A fibre-optic plug needs its outer body, one million a year, to enter a 4.69 mm square port 12.1 mm deep, latch and hold a 44 N cord pull. From the nose and fibre axis the port fixes a 4.47 mm square with 0.4 mm corners, a 3.1 mm recess 3.4 deep, a 3.3 mm wide latch root from 1.2, topping out at 3.415, and catch faces at 8.6, 4.3 wide and 5.05 high, which a trigger pressing at 14.1, 6.52 up, lowers below 3.5. Inside, a 2.7 mm hexagon with a 25° half-angle cone, 1.8 across at 3.15, slides 1 mm back to a rear body, 3.3 mm square from 6.3 and widening 0.5° a side, whose side barbs (1.9 high, centred 0.25 below the axis, 2.02 out) bear at 8.3; plastic must be V-0, and the moulder fills polycarbonate only above 1 mm.

The frame and the rear body leave walls of only 0.50 to 0.55 mm, so polycarbonate is out and I mould it in PA6 V0. The halves part sideways, which opens the latch's underside and the barb windows without extra slides. A core draws from each end, and a small slide forms the floor opening.

The latch is 0.7 mm thick and rises at 15°. Its slot runs forward to 2.3 mm from the nose, for 6.3 mm of bending length ahead of the catch. The tab behind tapers to 0.5 mm, so that it can lie flat on the frame when pressed.

A conical seat stops the hexagon forward, and a 2.9 mm hexagonal bore guides it with 0.1 mm a side. Behind the frame a collar, 5 mm wide and reaching 2.9 mm down, cannot enter the port. Grooves lead the barbs through it. The floor opening, 2.4 mm wide, continues as a 1 mm slit through the collar, so the walls can spread as the barbs pass.

The model, in FreeCAD:

```python
"""Housing."""

import FreeCAD as App
import Part
from FreeCAD import Vector
from math import cos, radians, sin, tan

DRAFT = 0.5
GAP = 0.03  # a side, round the rear body's nose
PLAY = 0.2  # wherever else two mouldings must pass or snap
FRAME, FRAME_R, FRAME_LEN = 4.47, 0.4, 12.1
RECESS_D, RECESS_DEPTH = 3.1, 3.4
CATCH_X, EAR_W, EAR_TOP = 8.6, 4.3, 5.05
ROOT_X, ROOT_TOP, LATCH_W, TAB_W = 1.2, 5.65 - FRAME / 2, 3.3, 2.3
FERRULE_X = CATCH_X - 10.4
FERRULE_OUT = 4.95
HOUSING_LEN, NOSE_CHAMFER = 13.3, 0.35
COLLAR_W, COLLAR_DOWN = 5, 2.9
LATCH_T, LATCH_ANGLE, KNEE_X = 0.7, 15, 4.6
SLOT_X = 2.5
EAR_X, EAR_NOSE, EAR_FLAT, TIP_X, TIP_T, TIP_R = 6, 0.2, 0.4, 14.1, 0.5, 0.2
TAB_T = EAR_TOP - ROOT_TOP + LATCH_T - (CATCH_X - KNEE_X) * tan(radians(LATCH_ANGLE))
WINDOW_X, WINDOW_LEN, WINDOW_H, WINDOW_Z, WINDOW_R = 6.3, 2, 2.5, -0.25, 0.3
THROAT_D, KEY_AF, KEY_D, SOCKET, SOCKET_R, MOUTH_CHAMFER = 2.1, 2.9, 3.25, 3.36, 0.4, 0.15
RELIEF_X, RELIEF_W, SLIT_W = 4.2, 2.4, 1  # an opening in the floor and a slit through the collar let the walls spread
RAMP_X = 8.6  # grooves lead the barbs through the collar, and run out here
CONE_D, CONE_ANGLE, FLANGE_AF, FLANGE_LEN = 1.8, 25, 2.7, 2.15
TRAVEL = 1
BARREL_X = FERRULE_X + FERRULE_OUT
SPRING_X = BARREL_X + FLANGE_LEN
STOP_X = SPRING_X + TRAVEL
SOCKET_X = STOP_X - PLAY
BARB_W = WINDOW_H - 2 * WINDOW_R
BARB_Y = 2.02
X_AXIS = Vector(1, 0, 0)


def cone_x(d):
    """Where the barrel's cone, and its seat, are d across."""
    return BARREL_X + (d - CONE_D) / 2 / tan(radians(CONE_ANGLE))


def on_latch(x, above=0):
    """A point on the latch's rising underside, or so far above it."""
    return Vector(x, 0, ROOT_TOP - LATCH_T + (x - KNEE_X) * tan(radians(LATCH_ANGLE)) + above)


def polygon_face(points):
    """A flat face with these corners."""
    return Part.Face(Part.makePolygon(points + points[:1]))


def widen(face, width):
    """A solid from a face in the XZ plane, half its width to each side."""
    return face.extrude(Vector(0, width, 0)).translated(Vector(0, -width / 2, 0))


def rounded_square(x, width, radius):
    """A square wire across the X axis, with rounded corners."""
    half, flat = width / 2, width / 2 - radius
    middle = flat + radius * cos(radians(45))
    edges = []
    for i in range(4):
        turn = App.Rotation(X_AXIS, 90 * i)
        a, b, c, d = [
            turn.multVec(Vector(x, y, z))
            for y, z in [(half, -flat), (half, flat), (middle, middle), (flat, half)]
        ]
        edges += [Part.LineSegment(a, b).toShape(), Part.Arc(b, c, d).toShape()]
    return Part.Wire(edges)


top = FRAME / 2
housing = Part.makeBox(FRAME_LEN, FRAME, FRAME, Vector(0, -top, -top))
housing = housing.makeFillet(FRAME_R, [e for e in housing.Edges if e.BoundBox.XLength > 0.1])
housing = housing.makeChamfer(NOSE_CHAMFER, [e for e in housing.Edges if e.BoundBox.XMax < 0.1])

# The collar is too big to enter the port
collar = Part.makeBox(
    HOUSING_LEN - FRAME_LEN, COLLAR_W, top + COLLAR_DOWN, Vector(FRAME_LEN, -COLLAR_W / 2, -COLLAR_DOWN)
)
collar = collar.makeFillet(FRAME_R, [e for e in collar.Edges if e.BoundBox.XLength > 0.1])

# Latch: root and springy beam, the ears that catch, and the tab, which tapers so that it can lie flat on the frame
root_start = Vector(ROOT_X, 0, ROOT_TOP - FRAME_R)
root_end = Vector(ROOT_X + FRAME_R, 0, ROOT_TOP)
root_inset = FRAME_R * (1 - cos(radians(45)))
slot_bottom = Vector(SLOT_X, 0, top)
slot_top = Vector(SLOT_X, 0, ROOT_TOP - LATCH_T)
slot_r = (slot_top.z - slot_bottom.z) / 2
beam = widen(
    Part.Face(Part.Wire([
        Part.LineSegment(slot_bottom, Vector(ROOT_X, 0, top)).toShape(),
        Part.LineSegment(Vector(ROOT_X, 0, top), root_start).toShape(),
        Part.Arc(root_start, Vector(ROOT_X + root_inset, 0, ROOT_TOP - root_inset), root_end).toShape(),
        Part.LineSegment(root_end, on_latch(KNEE_X, LATCH_T)).toShape(),
        Part.LineSegment(on_latch(KNEE_X, LATCH_T), on_latch(CATCH_X, LATCH_T)).toShape(),
        Part.LineSegment(on_latch(CATCH_X, LATCH_T), on_latch(CATCH_X)).toShape(),
        Part.LineSegment(on_latch(CATCH_X), on_latch(KNEE_X)).toShape(),
        Part.LineSegment(on_latch(KNEE_X), slot_top).toShape(),
        Part.Arc(slot_top, Vector(SLOT_X - slot_r, 0, top + slot_r), slot_bottom).toShape(),
    ])),
    LATCH_W,
)
ears = widen(
    polygon_face([
        on_latch(EAR_X),
        on_latch(CATCH_X),
        on_latch(CATCH_X, TAB_T),
        on_latch(CATCH_X - EAR_FLAT, TAB_T),
        on_latch(EAR_X, EAR_NOSE),
    ]),
    EAR_W,
)
tab = widen(
    polygon_face([
        on_latch(CATCH_X),
        on_latch(TIP_X, TAB_T - TIP_T),
        on_latch(TIP_X, TAB_T),
        on_latch(CATCH_X, TAB_T),
    ]),
    TAB_W,
)
tab = tab.makeFillet(
    TIP_R, [e for e in tab.Edges if e.BoundBox.XMin > TIP_X - 0.1 and e.BoundBox.YLength > 0.1]
)
housing = housing.fuse(collar).fuse(beam).fuse(ears).fuse(tab).removeSplitter()

# Nose recess, cone seat and hexagon key
recess = Part.makeCone(
    RECESS_D / 2, RECESS_D / 2 - RECESS_DEPTH * tan(radians(DRAFT)), RECESS_DEPTH, Vector(0, 0, 0), X_AXIS
)
seat = polygon_face([
    Vector(RECESS_DEPTH, 0, 0),
    Vector(cone_x(FLANGE_AF), 0, 0),
    Vector(cone_x(FLANGE_AF), FLANGE_AF / 2, 0),
    Vector(cone_x(THROAT_D), THROAT_D / 2, 0),
    Vector(RECESS_DEPTH, THROAT_D / 2, 0),
]).revolve(Vector(0, 0, 0), X_AXIS, 360)
key_len = STOP_X - cone_x(FLANGE_AF)
key_round = Part.makeCylinder(KEY_D / 2, key_len, Vector(cone_x(FLANGE_AF), 0, 0), X_AXIS)
key_r = KEY_AF / 2 / cos(radians(30))
key = polygon_face([
    Vector(cone_x(FLANGE_AF), key_r * cos(radians(a)), key_r * sin(radians(a))) for a in range(0, 360, 60)
]).extrude(Vector(key_len, 0, 0))
key = key.common(key_round)
housing = housing.cut(recess).cut(seat).cut(key).removeSplitter()

# Socket for the rear body, with the grooves and windows for its barbs, the opening in the floor and the slit
spread = HOUSING_LEN * tan(radians(DRAFT))
socket = Part.makeLoft(
    [
        rounded_square(SOCKET_X, SOCKET, SOCKET_R),
        rounded_square(SOCKET_X + HOUSING_LEN, SOCKET + 2 * spread, SOCKET_R + spread),
    ],
    True,
    True,
)
housing = housing.cut(socket).removeSplitter()
mouth = []
for edge in housing.Edges:
    centre = edge.CenterOfMass
    if abs(centre.x - HOUSING_LEN) < 0.1 and abs(centre.y) < 2 and abs(centre.z) < 2:
        mouth.append(edge)
housing = housing.makeChamfer(MOUTH_CHAMFER, mouth)
groove_h = BARB_W + 2 * GAP
groove_z = WINDOW_Z - groove_h / 2
grooves = polygon_face([
    Vector(RAMP_X, -SOCKET / 2, groove_z),
    Vector(HOUSING_LEN, -BARB_Y, groove_z),
    Vector(HOUSING_LEN, BARB_Y, groove_z),
    Vector(RAMP_X, SOCKET / 2, groove_z),
]).extrude(Vector(0, 0, groove_h))
windows = Part.makeBox(WINDOW_LEN, 2 * FRAME, WINDOW_H, Vector(WINDOW_X, -FRAME, WINDOW_Z - WINDOW_H / 2))
windows = windows.makeFillet(WINDOW_R, [e for e in windows.Edges if e.BoundBox.YLength > 0.1])
relief_mid = (RELIEF_X + FRAME_LEN - PLAY) / 2
relief_r = RELIEF_W / 2
relief_end = FRAME_LEN - PLAY
a = Vector(RELIEF_X + relief_r, -relief_r, 0)
b = Vector(relief_end - relief_r, -relief_r, 0)
c = Vector(relief_end - relief_r, relief_r, 0)
d = Vector(RELIEF_X + relief_r, relief_r, 0)
relief = Part.Face(Part.Wire([
    Part.LineSegment(a, b).toShape(),
    Part.Arc(b, Vector(relief_end, 0, 0), c).toShape(),
    Part.LineSegment(c, d).toShape(),
    Part.Arc(d, Vector(RELIEF_X, 0, 0), a).toShape(),
])).extrude(Vector(0, 0, -COLLAR_DOWN))
slit = Part.makeBox(HOUSING_LEN, SLIT_W, COLLAR_DOWN, Vector(relief_mid, -SLIT_W / 2, -COLLAR_DOWN))
housing = housing.cut(grooves).cut(windows).cut(relief).cut(slit).removeSplitter()

result = housing
Part.show(result)
```
